Design the push button in the middle of a toy robot's chest. A child presses it to wake or stop the robot, and light from the circuit board behind must make it glow green.

Measure from the top of the switch plunger at rest, forward positive. The plunger is 3.5 mm across, moves 0.25 mm and needs 1.6 N. The switch's 6 mm square body begins at -1.5 mm. The chest has a round hole of 19.8 mm. The face behind the hole lies at +1.4 mm, and from +3.6 mm the hole opens into a dish that reaches the chest's surface at +7.6 mm.

The button goes in from behind before the chest closes, and must not come out forwards. Indoor use; 100,000 a year.

The button has to pass light, reach a small plunger and stay captive. Tinted polycarbonate, injection moulded, gives colour and glow in one piece.

The dome is 19.4 mm across, which leaves 0.2 mm all round in the hole, and its crown ends level with the chest's surface. A flange of 22.4 mm cannot pass the hole. Its front face lies at +0.9 mm, 0.5 mm behind the chest, so the closed chest never holds the switch down.

A central stem rests on the plunger. It ends at the plunger's top, 1.5 mm clear of the switch body, more than the 0.25 mm stroke. The dome is hollow, with walls of about 1.5 mm, and the stem is cored to keep a thick lump off the visible face. Where the stem meets the 1.6 mm crown, a wall of more than about 1 mm, 60% of the crown, leaves a sink mark. A stem 5.6 mm wide, with room for a socket round the plunger, would have a wall of 1.8 mm there. So the stem has no socket and is 4 mm wide at its end, round a 2.4 mm core. With 1° of draft on both, its wall grows from 0.8 mm there to 1 mm at the crown. The chest's hole centres the button to within 0.2 mm, which keeps the stem's end on the 3.5 mm plunger. The mould opens along the axis, with the gate on the hidden flange.

The part in build123d (millimetres):

```python
"""Button. The dome stands out of the chest's recess; it is shut in between the chest and the switch that it rests on.

z = 0 is the flange's front face, 0.9 in front of the plunger's top at rest. CHEST_DEPTH, BUTTON_FLANGE_Z and MAIN_BOARD_Z count from the chest's rear seam."""

import math
from build123d import *

DRAFT = 1
CHEST_DEPTH = 40
BUTTON_D = 19.4
BUTTON_FLANGE_Z = 33.3
MAIN_BOARD_Z = 27.4
TACT_SWITCH_H = 5  # height of the plunger's top over the board
TACT_SWITCH_BUTTON = 3.5  # plunger diameter


def cut(*tools):
    add(list(tools), mode=Mode.SUBTRACT)


def rod(d, z0, z1, at=(0, 0), draft=0.0):
    """A round of diameter d at z0, which narrows toward z1 by the draft."""
    length, base = abs(z1 - z0), Plane((*at, z0), x_dir=(1, 0, 0), z_dir=(0, 0, z1 - z0))
    return Solid.make_cone(d / 2, d / 2 - length * math.tan(math.radians(draft)), length, base) if draft else Solid.make_cylinder(d / 2, length, base)


def swept_round(curve, *corners, axis=Axis.Z):
    """A body of revolution whose profile (radius, z) is a spline, closed through the corners."""
    spots = [Vector(r, 0, z) for r, z in (curve[-1], *corners, curve[0])]
    edges = [Edge.make_spline([Vector(r, 0, z) for r, z in curve]), *[Edge.make_line(a, b) for a, b in zip(spots, spots[1:])]]
    return Solid.revolve(Face(Wire(edges)), 360, axis)


r, top = BUTTON_D / 2, CHEST_DEPTH - BUTTON_FLANGE_Z
seat = MAIN_BOARD_Z + TACT_SWITCH_H - BUTTON_FLANGE_Z
with BuildPart() as button:
    add(swept_round([(r - 0.1, 3.2), (r - 1.8, top - 1.7), (r / 2, top - 0.6), (0, top)], (0, -1.2), (r + 1.5, -1.2), (r + 1.5, 0), (r, 0)))
    hollow = swept_round([(r - 1.6, 2.6), (r - 3, top - 3), (r / 2, top - 2.2), (0, top - 1.6)], (0, -1.2), (r - 1.5, -1.2))
    cut(hollow)
    add(rod(TACT_SWITCH_BUTTON + 0.5, seat, top - 1, draft=-DRAFT))  # stem
    cut(rod(2.4, seat, top - 1.6, draft=DRAFT))  # leaves the stem a wall of 1 at the crown, against sink marks

result = button.part
```
